Where a round screened cable, 2.5 mm across, enters a small instrument, a soft piece must grip it so that a 10 N tug doesn't reach the solder joints. It sits in a closed pocket with round ends, 4.6 mm long along the cable and 3.3 mm wide, and a screwed cover shuts the pocket at 4.7 mm above its floor. The cable's axis crosses 2.9 mm above that floor, through openings 2.7 mm wide. The piece goes onto the cable before the cores are soldered; it works indoors at 10 to 40 °C, and 300 instruments are built a year.

The grip has to come from squeeze, since the piece has no screw or clamp of its own. Silicone is soft enough to be pressed home by the cover.

The body follows the pocket's outline but is 0.1 mm wider and, at 5.2 mm, 0.5 mm taller than the closed space. Tightening the cover therefore presses it onto the cable. The bore is 2.3 mm, 0.2 mm tight on the cable before any squeeze, and lies 2.9 mm up to meet the cable's axis. The pocket's round ends hold the body when the cable is pulled. The grip at 10 N is to be tested.

No slit is needed, because the cable is threaded through first. The shape is pressed in a small two-plate mould that opens along the cable, so the bore forms on a straight pin and nothing is undercut.

CAD program (CadQuery, mm):

```python
"""Cable grommet. As moulded, before the cover squeezes it."""

import cadquery as cq

GAP = 0.3  # the cover's underside lies this far below TABLE_Z
TABLE_Z = 10
BASE_H = TABLE_Z - GAP
NOTCH_Z = 6.1
GROMMET_W, GROMMET_L, GROMMET_H, GROMMET_BORE = 3.4, 4.6, 5.2, 2.3
GROMMET_Z = 5
CABLE_HEIGHT = (NOTCH_Z + BASE_H) / 2 - GROMMET_Z

bore = (
    cq.Workplane("XZ")
    .center(0, CABLE_HEIGHT)
    .circle(GROMMET_BORE / 2)
    .extrude(GROMMET_L, both=True)
)
grommet = (
    cq.Workplane("XY")
    .slot2D(GROMMET_L, GROMMET_W, 90)
    .extrude(GROMMET_H)
    .cut(bore)
)

result = grommet
```
